A thin rotor shaft has to carry a much thicker propeller hub, and this part joins them. Heights count from the top face of the shaft's upper bush. The shaft is 1.47 mm thick and ends at z 7.6, with its last 3.5 mm knurled. The propeller's foot rests at z 2.8. Its bore narrows from 3.47 to 3.26 mm at z 14.6, and from z 9.2 upward it has two flats about 2.8 mm apart. A 1.4 mm tapping screw comes down through the hub and reaches z 11.3. The joint passes 6.8 mN·m and 0.52 N of upward pull at 5,500 rpm. Below z 1.8 the part turns in a 5.2 mm hole of the body. Each aircraft has four, so 400,000 are needed a year.

The sleeve is moulded in acetal, which is stiff enough to hold a press fit and slides on the bush if the rotor settles. Its 4.4 mm collar starts 0.2 mm above the bush, clears the body's hole by 0.4 mm all round and ends at z 2.8 as the propeller's seat.

Inside, the first stretch of bore is 1.46 mm and guides the smooth shaft, so that the propeller runs true. Above it the bore narrows to 1.39 mm and grips the knurl, which carries torque and lift.

Outside, the stem tapers from 3.4 to 3.2 mm to follow the propeller's bore. Two flats, about 2.7 mm apart, start at z 9.0 and take the torque, so the screw only has to hold the propeller down. It forms its thread in a 1.1 mm pilot, with 0.8 mm of wall left at the flats. Two mould pins meet at the shaft's end, where the bore changes size.

CAD program (FreeCAD, mm):

```python
"""Propeller sleeve. Guided by the shaft's journal and pressed on its knurl; two flats drive the propeller.
Heights here count from 5.5 mm below the top face of the upper bush: take off 5.5 to get the brief's z."""

import math
import FreeCAD as App
import Part
from FreeCAD import Vector

SMALL_PILOT = 1.1
GEAR_Z = -12.9
SHAFT_D, SHAFT_L, KNURL_L, KNURL_BORE = 1.47, 26, 3.5, 1.39
SLEEVE_Z, SLEEVE_TOP, SLEEVE_D, SLEEVE_FLAT, COLLAR_D, FLAT_FROM = 5.7, 20, 3.4, 1.35, 4.4, 14.5
PROP_FOOT = 8.3


def slope(degrees):
    return math.tan(math.radians(degrees))


def post(d, root, tip, draft):
    """An upright boss: d across at its tip, wider toward its root by the draft."""
    h = tip - root
    return Part.makeCone(d / 2 + h * slope(draft), d / 2, h, Vector(0, 0, root))


def rib(x0, x1, y0, y1, root, tip, draft=0.5):
    """An upright rib or pad: that size at its tip, wider toward its root by the draft."""
    def outline(z, e):
        return Part.makePolygon([Vector(x0 - e, y0 - e, z), Vector(x1 + e, y0 - e, z), Vector(x1 + e, y1 + e, z),
                                 Vector(x0 - e, y1 + e, z), Vector(x0 - e, y0 - e, z)])

    return Part.makeLoft([outline(root, abs(tip - root) * slope(draft)), outline(tip, 0)], True, True)


def turned(corners):
    """A ring or disc about z through (r, z) corners."""
    points = [Vector(r, 0, z) for r, z in corners]
    return Part.Face(Part.makePolygon(points + points[:1])).revolve(Vector(0, 0, 0), Vector(0, 0, 1), 360)


shaft_top, r = GEAR_Z + SHAFT_L, SHAFT_D / 2 - 0.005

collar = Part.makeCylinder(COLLAR_D / 2, PROP_FOOT - SLEEVE_Z, Vector(0, 0, SLEEVE_Z))
sleeve = post(SLEEVE_D - 0.2, PROP_FOOT, SLEEVE_TOP, draft=0.5)
sleeve = sleeve.makeChamfer(0.2, [e for e in sleeve.Edges if e.BoundBox.ZMin > SLEEVE_TOP - 0.01])
body = collar.fuse(sleeve).removeSplitter()

flat = rib(SLEEVE_FLAT + 0.05, 3, -3, 3, SLEEVE_TOP + 0.2, FLAT_FROM)
for angle in (0, 180):
    body = body.cut(flat.rotated(Vector(0, 0, 0), Vector(0, 0, 1), angle))

bore = turned([(0, SLEEVE_Z), (r + 0.3, SLEEVE_Z), (r, SLEEVE_Z + 0.3), (r, shaft_top - KNURL_L - 0.2),
               (KNURL_BORE / 2, shaft_top - KNURL_L), (KNURL_BORE / 2, shaft_top),
               (SMALL_PILOT / 2, shaft_top), (SMALL_PILOT / 2, SLEEVE_TOP), (0, SLEEVE_TOP)])

result = body.cut(bore)
Part.show(result)
```
